Needed: the moving half of a roll pivot, fixed under the plate of a robot's front axle. Datum: the pivot axis and the rear face.

- Plate underside 15 mm above the axis; two M4 x 40 bolts at ±11.5 mm and two 3 mm dowels at ±6 mm, all 6 mm ahead of the rear face.
- A shoulder screw, 10 mm diameter, 40 mm under its head, comes in from the front. Its head is 16 mm across. Its shoulder must end 29 to 30.5 mm behind the rear face, inside the last bearing washer.
- A 24 mm thrust bearing presses on the rear face with 1 kN.
- Two hardened 4 mm pins, 24 mm long, stand out 12 mm to the rear as stops, at ±16.6 mm and 10 mm above the axis. Each may take 150 N across its tip.
- Wheels bend the joint with 1.5 N m.
- 2,000 a year, dry rooms.

Half of each 24 mm pin must stand out, so 12 mm of thickness holds the other half, three diameters of grip. The pins are pressed into 3.97 mm holes, with a small countersink at the front to start them.

A 12 mm seat would end the screw's shoulder 28 mm behind the rear face, just short of the last washer. The head therefore sits in a recess 1.5 mm deep and 17 mm across, which brings the shoulder to 29.5 mm.

The body is 40 x 30 mm, milled from 6061-T6: light, and accurate without tooling at 2,000 a year. Its 10 mm bore fits the ground shoulder. Bolts pass through the full height in 4.5 mm holes, and the dowels press into 2.97 mm holes on top.

The tight spot is between bolt hole and pin hole, where only about 0.9 mm of metal remains. The pin's press fit is kept to 0.03 mm for that reason.

The model, in build123d:

```python
"""Front block."""

from build123d import *

M4_CLEAR = 4.5
BLOCK_W, BLOCK_H = 40, 30
FRONT_BLOCK_T = 12
BLOCK_BOLT_Y = 11.5
DOWEL_Y = 6
DOWEL_DEEP = 4.2
DOWEL_PRESS_HOLE = 2.97
DOWEL_DRILL = 2.8
DOWEL_DRILL_DEEP = 5.5
PIVOT_D = 10
PIVOT_RECESS_D, PIVOT_RECESS = 17, 1.5
STOP_Y = 16.6
STOP_Z = 10
STOP_HOLE = 3.97
LOW = (Align.CENTER, Align.CENTER, Align.MIN)


def pivot_block(thickness):
    """z along the pivot from the rear face, y up."""
    with BuildPart() as block:
        Box(BLOCK_W, BLOCK_H, thickness, align=LOW)
        with Locations(*[Pos(side * BLOCK_BOLT_Y, 0, thickness / 2) * Rot(90, 0, 0) for side in (-1, 1)]):
            Hole(M4_CLEAR / 2)
        with Locations(*[Pos(side * DOWEL_Y, BLOCK_H / 2, thickness / 2) * Rot(-90, 0, 0) for side in (-1, 1)]):
            CounterSinkHole(DOWEL_PRESS_HOLE / 2, DOWEL_PRESS_HOLE / 2 + 0.3, DOWEL_DEEP, 90)
            Hole(DOWEL_DRILL / 2, DOWEL_DRILL_DEEP)
    return block.part


with BuildPart() as block:
    add(pivot_block(FRONT_BLOCK_T))
    with Locations((0, 0, FRONT_BLOCK_T)):
        Hole(PIVOT_RECESS_D / 2, PIVOT_RECESS)
        with Locations((0, 0, -PIVOT_RECESS)):
            CounterSinkHole(PIVOT_D / 2, PIVOT_D / 2 + 0.3, counter_sink_angle=90)
        with Locations((-STOP_Y, STOP_Z), (STOP_Y, STOP_Z)):
            CounterSinkHole(STOP_HOLE / 2, STOP_HOLE / 2 + 0.3, counter_sink_angle=90)

result = block.part
```
